Inside a glass sphere on the seabed, one acoustic release channel needs a floor for its board and cells. Eight are made a year.

- The sphere's inside radius is 118 mm. The floor's underside lies 10 mm below its centre, where the glass is 117.6 mm from the axis. The glass shrinks at depth and must not be touched.
- A bonded ring carries the floor. It has three M4 threads on a radius of 103 mm, at 30, 150 and 270 degrees.
- Board: 130 × 56 mm, on four M3 standoffs at 120 × 36 mm.
- Cells: a pack of 104 × 52 × 52 mm and one of 104 × 52 × 26, about 0.7 kg together. They are held by cable ties 4.8 mm wide, and their leads must reach the board.
- The floor lifts out with everything on it when cells are changed.
- It must insulate, and bear a 2 g jolt.

I use a flat disc of phenolic laminate, which insulates and can be routed with all its holes from sheet. Its radius is 112 mm, so the glass stays more than 5 mm away. At 4 mm thick it carries about 14 N at 2 g.

Board and cells lie side by side. The board is centred 42 mm to one side of the middle, the cells 35 mm to the other. The large pack hangs below the floor and the flat one lies above it, so one pair of ties holds both. The lowest corner is 101 mm from the sphere's centre, 17 clear of the glass.

Four slots of 8 × 4 mm, 56 mm apart each way, take the ties close against the packs. Four 3.4 mm holes serve the standoffs. Three of 4.5 mm, clear of board and cells, take the ring's screws. A 12 mm hole beside the cells brings the lower pack's leads up.

CAD program (CadQuery, mm):

```python
"""Release chassis. Drawn with its underside at z = 0, which lies 10 mm below the sphere's centre."""

from math import cos, radians, sin, sqrt
import cadquery as cq

M3_HOLE = 3.4
M4_HOLE = 4.5
SMALL = (254, 9)
CHASSIS_T, BEAD, LEAD_HOLE = 4, 5, 12
LEDGE_W, LEDGE_T, LEDGE_SCREWS_AZ = 16, 8, (30, 150, 270)
EQUATOR_CHASSIS_Z = -10
ACOUSTIC_HOLES = (120, 36)
BURN_PACK = (104, 52, 52)
STRAP_PITCH = 56
STRAP_SLOT = (8, 4)
RELEASE_BOARD_AT = (0, 42)
RELEASE_PACK_AT = (0, -35)
RELEASE_LEAD_AT = (-80, 5)


def polar(r, azimuth):
    return r * cos(radians(azimuth)), r * sin(radians(azimuth))


def corners(x, y):
    """The four corners of a rectangle of these sides."""
    return [(i * x / 2, j * y / 2) for i, j in ((1, 1), (-1, 1), (-1, -1), (1, -1))]


def chassis_radius(sphere, z):
    return int(sqrt((sphere[0] / 2 - sphere[1]) ** 2 - z**2) - BEAD)


def around(at, offsets):
    return [(at[0] + x, at[1] + y) for x, y in offsets]


def ledge_screws(sphere, z):
    return [polar(chassis_radius(sphere, z - LEDGE_T) - LEDGE_W / 2, a) for a in LEDGE_SCREWS_AZ]


sphere = SMALL
z = EQUATOR_CHASSIS_Z
holes = [(M3_HOLE, around(RELEASE_BOARD_AT, corners(*ACOUSTIC_HOLES))), (LEAD_HOLE, [RELEASE_LEAD_AT])]
packs = [(RELEASE_PACK_AT, BURN_PACK)]

deck = cq.Workplane("XY").circle(chassis_radius(sphere, z)).extrude(CHASSIS_T)
for at, size in packs:
    deck = (
        deck.faces(">Z")
        .workplane(origin=(0, 0, CHASSIS_T))
        .pushPoints(around(at, corners(STRAP_PITCH, size[1] + STRAP_SLOT[1])))
        .slot2D(*STRAP_SLOT)
        .cutThruAll()
    )
for d, places in [*holes, (M4_HOLE, ledge_screws(sphere, z))]:
    deck = deck.faces(">Z").workplane(origin=(0, 0, CHASSIS_T)).pushPoints(places).hole(d)

result = deck
```
